Two battery blocks, 14 kg together, sit on a pair of 10 mm rails in an underwater vehicle and must not slide forward when it is held nose down. On each rail, 51 mm separate the front block's end plate, whose rail hole is 10.4 mm, from the hull's end cap; a rubber ring, 16 mm across and 10 mm long when free, sits against the cap and should be squeezed to 8 mm. Something has to fill the rest and pass the load on, and it must slip off by hand when the battery is serviced; 120 are needed a year.

The gap less the squeezed rubber leaves 51 − 8 = 43 mm, so a plain spacer of that length sets the squeeze by itself. Standard 6061-T6 tube, 14 mm outside with a 1.5 mm wall, only needs sawing square and deburring.

Its 11 mm bore slides over the rail with 0.5 mm of radial room. The end ring, from 11 to 14 mm diameter, bears on metal round the plate's 10.4 mm hole and lies wholly within the 16 mm rubber at the other end.

Nose down, each rail's sleeve carries half of 14 × 9.81 = 137 N. Over 59 mm² of section that is 1.2 MPa, with the rubber's own squeeze on top. The rubber takes up the length errors of the stack, so the saw cut needs no finer tolerance.

CAD program (CadQuery, mm):

```python
"""Front sleeve."""

import cadquery as cq

X_AFT_BAND = 648
X_MID_BAND = 1397
SPIGOT_L = 26
CAP_FLANGE = 2
CAP_WEB = 6
CAP_RECESS = 6
X_AFT_WEB = X_AFT_BAND - CAP_FLANGE - SPIGOT_L + CAP_RECESS
X_FRONT_WEB = X_MID_BAND + CAP_FLANGE + SPIGOT_L - CAP_RECESS
MODULE_L = 75
BLOCK_PLATE_T, BLOCK_X = 3, (736, 1056)
BLOCK_L = 4 * MODULE_L + 2 * BLOCK_PLATE_T
SLEEVE_D = 14
SLEEVE_WALL = 1.5
X_RAIL = X_AFT_WEB + CAP_WEB
X_RAIL_STOP = X_FRONT_WEB - CAP_WEB
BUFFER_GAP = 8
SLEEVES = {"aft": (X_RAIL, BLOCK_X[0]), "middle": (BLOCK_X[0] + BLOCK_L, BLOCK_X[1]), "front": (BLOCK_X[1] + BLOCK_L, X_RAIL_STOP - BUFFER_GAP)}


def sleeve(start, end):
    return (
        cq.Workplane("YZ")
        .circle(SLEEVE_D / 2)
        .circle(SLEEVE_D / 2 - SLEEVE_WALL)
        .extrude(end - start)
    )


result = sleeve(*SLEEVES["front"])
```
